A drag chain brings air tubes and a sensor lead to the top of a robot's vertical arm, and they continue down inside it. Design the bracket that joins the chain's end to the arm. Datum: the middle of the arm's top end.

- Arm: aluminium tube, 50 mm wide (x) and 30 mm deep (y), with a hollow 30 x 18 mm that must stay open. Its side walls are 10 mm thick and can be tapped.
- The arm's rear face is taken by its guide.
- The chain's end link comes down over the arm between z = 60 and 100. Its flat outer face lies at x = 25, with two M5 holes at z = 70 and 90, y = 4. The link is 32 mm wide, from y = -12 to 20; the chain above it is 35 mm wide, from y = -13.5 to 21.5.
- The arm moves at up to 2.4 m/s; the load is the chain's weight and swing.
- 300 a year.

The chain's outer face is flush with the arm's right side, so the bracket can be one flat flange that runs straight up that side, to 101 mm, and backs the end link over its full length. The tubes then drop directly into the open hollow.

A single flat strip would flex as the chain swings. The sheet is therefore folded round the arm's front corner. The front leg is 52 mm wide where it lies on the arm and tapers upward beside the chain, which stiffens the flange against sideways bending.

Three M5 screws hold it, 10 mm below the arm's top: two in front, 40 mm apart, and one in the side, all into the thick side walls. The rear face stays free for the guide. It is 3 mm DC01, laser-cut with one bend, and powder-coated.

The part in FreeCAD (millimetres):

```python
"""Runner crest."""

import math
import FreeCAD as App
import Part
from FreeCAD import Vector

RIGHT = Vector(1, 0, 0)
LEFT = Vector(-1, 0, 0)
FRONT = Vector(0, -1, 0)
UP = Vector(0, 0, 1)


def pair(pitch, centre=0):
    return centre - pitch / 2, centre + pitch / 2


CLEARANCE = {3: 3.4, 4: 4.5, 5: 5.5, 6: 6.6, 8: 9, 10: 11, 12: 13.5, 16: 17.5}
ARM_GUIDE_H = 24
CHAIN_SCREWS = pair(20, 20)
PROFILE_W = 50
PROFILE_D = 30
ARM_D = {"product": 50, "runner": PROFILE_D}  # depths of the robot's two arms; this bracket is for the runner arm
ARM_BACK = -PROFILE_D / 2 - ARM_GUIDE_H
ARM_AXIS = {arm: ARM_BACK - depth / 2 for arm, depth in ARM_D.items()}
CREST_SCREWS = [Vector(x, 0, -10) for x in pair(40)]
CREST_SIDE_SCREW = [Vector(PROFILE_W / 2, 3, -10)]
BRACKET_T = 3
CREST_CHAIN_Z = 60
ARM_CHAIN_Y = -50


def level(z):
    return App.Placement(Vector(0, 0, z), App.Rotation())


def across(x):
    """Sketch plane with y and z as its axes; it extrudes toward +x."""
    return App.Placement(Vector(x, 0, 0), App.Rotation(Vector(1, 1, 1), 120))


def facing(y):
    """Sketch plane with x and z as its axes; it extrudes toward -y."""
    return App.Placement(Vector(0, y, 0), App.Rotation(Vector(1, 0, 0), 90))


def outline(*corners):
    """A face through corners (u, v) or (u, v, radius)."""
    points = [Vector(c[0], c[1], 0) for c in corners]
    ends, arcs, edges = [], [], []
    for k, corner in enumerate(corners):
        here = points[k]
        a = (points[k - 1] - here).normalize()
        b = (points[(k + 1) % len(points)] - here).normalize()
        radius = corner[2] if len(corner) > 2 else 0
        if radius:
            half = a.getAngle(b) / 2
            start = here + a * (radius / math.tan(half))
            end = here + b * (radius / math.tan(half))
            middle = here + (a + b).normalize() * (radius * (1 / math.sin(half) - 1))
            ends.append((start, end))
            arcs.append(Part.Arc(start, middle, end).toShape())
        else:
            ends.append((here, here))
            arcs.append(None)
    for k in range(len(ends)):
        start, end = ends[k - 1][1], ends[k][0]
        if (end - start).Length > 1e-6:
            edges.append(Part.LineSegment(start, end).toShape())
        if arcs[k]:
            edges.append(arcs[k])
    return Part.Face(Part.Wire(edges))


def folded(line, thickness, radius):
    """Corners of a bent sheet's section: the metal lies to the left of the line, and radius is the inner one."""
    points = [Vector(x, y, 0) for x, y in line]
    ways = [(b - a).normalize() for a, b in zip(points, points[1:])]
    near, far = [], []
    for point, before, after in zip(points, ways[:1] + ways, ways + ways[-1:]):
        turn = before.cross(after).z
        other = point + UP.cross(before + after) * (thickness / (1 + before.dot(after)))
        radii = (0, 0) if abs(turn) < 1e-9 else (radius + thickness, radius) if turn > 0 else (radius, radius + thickness)
        near.append((point.x, point.y, radii[0]))
        far.append((other.x, other.y, radii[1]))
    return near + far[::-1]


def prism(plane, corners, amount):
    solid = outline(*corners).extrude(UP * amount)
    return solid.transformed(plane.toMatrix())


def holes(points, way, d, depth):
    return [Part.makeCylinder(d / 2, depth, p, way) for p in points]


arm = "runner"

right, face, back, top = PROFILE_W / 2 + BRACKET_T, -ARM_D[arm] / 2, ARM_D[arm] / 2 - 5, 101

crest = prism(level(4), folded([(16, face - BRACKET_T), (right, face - BRACKET_T), (right, back)], BRACKET_T, BRACKET_T), top - 4)
crest = crest.fuse(prism(facing(face), [(-PROFILE_W / 2 - 1, -19, 2), (PROFILE_W / 2 + 1, -19, 2), (PROFILE_W / 2 + 1, 0), (19, 0), (19, top), (12, top, 2), (-2, 0, 3), (-PROFILE_W / 2 - 1, 0, 2)], BRACKET_T)).removeSplitter()
crest = crest.fuse(prism(across(PROFILE_W / 2), [(face + 7, -19, 2), (back, -19, 2), (back, top), (face + 7, top)], BRACKET_T)).removeSplitter()

cutters = holes([p + Vector(0, face, 0) for p in CREST_SCREWS], FRONT, CLEARANCE[5], BRACKET_T)
cutters += holes(CREST_SIDE_SCREW, RIGHT, CLEARANCE[5], BRACKET_T)
cutters += holes([Vector(right, ARM_CHAIN_Y - ARM_AXIS[arm], CREST_CHAIN_Z + z) for z in CHAIN_SCREWS], LEFT, CLEARANCE[5], BRACKET_T)
crest = crest.cut(cutters).removeSplitter()

result = crest
Part.show(result)
```
